- What it does: holds the resting end of a cable chain beside a palletizer's floor beam, and leads the cables into it.
- Datum: its near end, middle of the underside. Another trough ends 1 mm before it.
- Two brackets below, at 239 and 759 mm, each with M5 threads 15 mm to either side of the middle.
- Cable chain 56 wide and 32 high, lying from the near end to 239 mm, where its end bracket shares the screws.
- Cable bundle 43 wide and 21 high. It arrives at 499 mm from the side away from the beam, its middle 20 mm above the underside, and bends toward the chain.
- Two switch holders, 30 mm wide, hang underneath at 884 and 1,074 mm, welded on. The model still lacks them.
- On the beam's side a moving plate passes 46 mm from the middle.
- Dust, and cables that must not chafe.
- 60 a year.

Chain, cables and switch holders together ask for a light channel about 1.1 m long at least. I make it 1,200 mm long, laser-cut from 2 mm DC01 and folded twice.

It is 78 mm wide outside. The 56 mm chain has 9 mm to each side, and the moving plate still passes with 7 mm to spare. The sides are 44 mm high, so they stand above the lying chain and stiffen the 441 mm that overhang the second bracket.

The four 5.5 mm holes match the brackets. Their seats stay free of paint, which earths the trough.

For the cables the outer side has a notch from 446 to 536 mm. That is twice the bundle's width, so the cables can start their bend there. The notch stops 8 mm above the underside: the bundle passes just over this sill, and the channel's corner stays whole.

A bare laser-cut edge would chafe the cables: the sill lies only 1.5 mm below the bundle, and a cable that sags rubs on it. So the notch's edges are deburred, and covered after painting with a plastic edge strip for 2 mm sheet. On the sill the strip may reach down 4 mm at most, for there the bend begins; so short a strip grips little, and is glued on. The cables may rest on it.

The part in build123d (millimetres):

```python
"""Far trough."""

from functools import cache
from math import atan2, tan
from types import SimpleNamespace as Sizes
from build123d import *

Y = Vector(0, 1, 0)
ON_FLOOR = (Align.CENTER, Align.CENTER, Align.MIN)
CLEAR = {4: 4.5, 5: 5.5, 6: 6.6, 8: 9, 10: 11, 12: 13.5, 16: 17.5}  # ISO 273, medium
WIDE_CHAIN = Sizes(w=56, h=32, pitch=48, holes=15)
TROUGH_W = 78
TROUGH_H = 44
SHEET_T = 2
TROUGH_L, TROUGH_JOINT = 1200, 1  # two lengths lie end to end, each on two brackets
FAR_TROUGH_Y = TROUGH_L + TROUGH_JOINT
TROUGH_BRACKET_YS = (540, 990, 1440, 1960)
INLET_Y = 1700
TROUGH_NOTCH = 90


def channel(w, h, t, length):
    """A bent U, open upward, by the corners of its middle line."""
    half = (w - t) / 2
    return Sizes(line=[(-half, h), (-half, t / 2), (half, t / 2), (half, h)], t=t, radii=[t, t], length=length, base=1)


TROUGH = channel(TROUGH_W, TROUGH_H, SHEET_T, TROUGH_L)


def drill(points, d):
    """Holes right through, along z."""
    with Locations(*points):
        Cylinder(d / 2, 1000, mode=Mode.SUBTRACT)


def sheet_legs(sheet):
    """The flat legs of a bent sheet's middle line, each as (start, end), and the angle of each bend between them."""
    points = [Vector(x, 0, z) for x, z in sheet.line]
    ways = [(b - a).normalized() for a, b in zip(points, points[1:])]
    angles = [atan2(a.X * b.Z - a.Z * b.X, a.dot(b)) for a, b in zip(ways, ways[1:])]
    backs = [0, *[(r + sheet.t / 2) * tan(abs(a) / 2) for r, a in zip(sheet.radii, angles)], 0]
    return [(points[k] + way * backs[k], points[k + 1] - way * backs[k + 1]) for k, way in enumerate(ways)], angles


def sheet_section(sheet):
    legs, skins = sheet_legs(sheet)[0], []
    for off in (-sheet.t / 2, sheet.t / 2):
        ends = [[p + (b - a).normalized().cross(Y) * off for p in (a, b)] for a, b in legs]
        skins.append((ends[0][0], ends[-1][1], [Edge.make_line(a, b) for a, b in ends] + [Edge.make_tangent_arc(b, b - a, c) for (a, b), (c, _) in zip(ends, ends[1:])]))
    (a, b, under), (c, d, over) = skins
    return Face(Wire([*under, *over, Edge.make_line(a, c), Edge.make_line(b, d)]))


@cache
def make_far_trough():
    with BuildPart() as trough:
        extrude(sheet_section(TROUGH), TROUGH_L, Y)
        drill([(x, y - FAR_TROUGH_Y) for y in TROUGH_BRACKET_YS[2:] for x in (-WIDE_CHAIN.holes, WIDE_CHAIN.holes)], CLEAR[5])
        with Locations((-TROUGH_W / 2, INLET_Y - FAR_TROUGH_Y - 8, 4 * SHEET_T)):  # the cables come in here, over a plastic edge strip that is glued on after painting
            Box(4 * SHEET_T, TROUGH_NOTCH, TROUGH_H, align=ON_FLOOR, mode=Mode.SUBTRACT)
    return trough.part


result = make_far_trough()
```
